This part surrounds a shower drain's sump so that screed can be packed against a plain block while the pipe connections stay free. From the sump's centre and underside, the lid is an oval 231 x 65 mm with its top at 68 mm; its long sides may bow by 0.5 mm and carry 0.5 mm gate marks. Three spigots, 50.1 mm across with axes at 33 mm, end at x = ±162.5 mm and y = -79 mm, and take push-fit pipe sockets. Brackets 66 mm wide enter along the floor at both ends; their feet start at x = ±169.7 mm. The channel above, which a worker may step on with 800 N, must stop at 73 mm, where its 57 x 223 mm neck flange dips to 72 mm. The jacket is put on from above. We make 30,000 a year, without a steam chest.

The block has to be light, fill odd spaces and hold itself on, so it is rigid foam, from a weighed charge in a shut mould. Everything opens downward, so one core forms the inside and the piece drops over the finished sump.

It measures 339 x 134 x 73 mm: the ends stop just short of the bracket feet, and the top stops the channel, but 800 N may dent it. The pocket grips the lid with 0.6 mm of interference at the stiff round ends only. Along the sides it stands 1 mm clear, because bow and gate marks there would push it off.

Each spigot gets an arched recess 66 mm wide, which leaves 8 mm round the spigot for a socket and lets the bracket in. A shallow square notch tops each arch, and 5 mm of foam remains above it. The opening in the roof is 59 mm wide, so the neck's flange can sink into it.

The model, in CadQuery:

```python
"""Jacket."""

from math import atan, cos, degrees, radians, sin, tan
import cadquery as cq

DRAFT, FINE_DRAFT = 1, 0.5
SLOPE = tan(radians(DRAFT))
WALL, PLAY = 2.5, 0.2
JACKET_L, JACKET_W, JACKET_H, JACKET_Y = 339, 134, 73, -19
ARCH_W = 66
NOTCH_W = 41
NOTCH_Z = 68
FOAM_GRIP = 0.6
SIDE_GAP = 1
PORT_Z = 33
SPAN = 166
SUMP_R = 32.5
SUMP_H = 65.5
NECK_FLANGE = 57


def rounded(length, width, radius):
    return cq.Sketch().rect(length, width).vertices().fillet(radius)


def oval(z, radius, height, taper):
    """A drafted oval plug, standing on z."""
    return (
        cq.Workplane("XY", origin=(0, 0, z))
        .slot2D(SPAN + 2 * radius, 2 * radius)
        .extrude(height, taper=taper)
    )


def downward(z):
    return cq.Plane(origin=(0, 0, z), xDir=(1, 0, 0), normal=(0, 0, -1))


def arch(workplane, length):
    """A port's recess: an arch under a square notch, opening downward."""
    r, n = ARCH_W / 2, NOTCH_W / 2
    u, v = r * cos(radians(2 * DRAFT)), PORT_Z + r * sin(radians(2 * DRAFT))
    return (
        workplane
        .moveTo(-r - 1, 0)
        .lineTo(r + 1, 0)
        .lineTo(u, v)
        .threePointArc((0, PORT_Z + r), (-u, v))
        .close()
        .extrude(length)
        .polyline([(-n - 0.5, PORT_Z), (n + 0.5, PORT_Z), (n, NOTCH_Z), (-n, NOTCH_Z)])
        .close()
        .extrude(length)
    )


def jacket_block():
    return (
        cq.Workplane("XY", origin=(0, JACKET_Y, 0))
        .placeSketch(rounded(JACKET_L, JACKET_W, 2))
        .extrude(JACKET_H, taper=FINE_DRAFT)
    )


pocket, ledge, mouth = SUMP_R - FOAM_GRIP, SUMP_H + WALL, NECK_FLANGE / 2 + 1
jacket = jacket_block()

# Pocket that grips the lid's edge
jacket = jacket.cut(oval(0, pocket + ledge * SLOPE, ledge, DRAFT))
mouth_h = JACKET_H - ledge
jacket = jacket.cut(oval(ledge, mouth, mouth_h, degrees(atan(PLAY / mouth_h))))

# It grips at the stiff round ends only, and clears the long sides, which bow a little and carry the gate marks
clearance = (
    cq.Workplane(downward(ledge))
    .placeSketch(rounded(SPAN + 4 * SIDE_GAP, 2 * (SUMP_R + SIDE_GAP), SIDE_GAP))
    .extrude(ledge, taper=-DRAFT)
)
jacket = jacket.cut(clearance)

jacket = jacket.cut(arch(cq.Workplane("XZ"), JACKET_W))
for side in (1, -1):
    jacket = jacket.cut(arch(cq.Workplane("YZ", origin=(side * SPAN / 2, 0, 0)), side * JACKET_W))

result = jacket
```
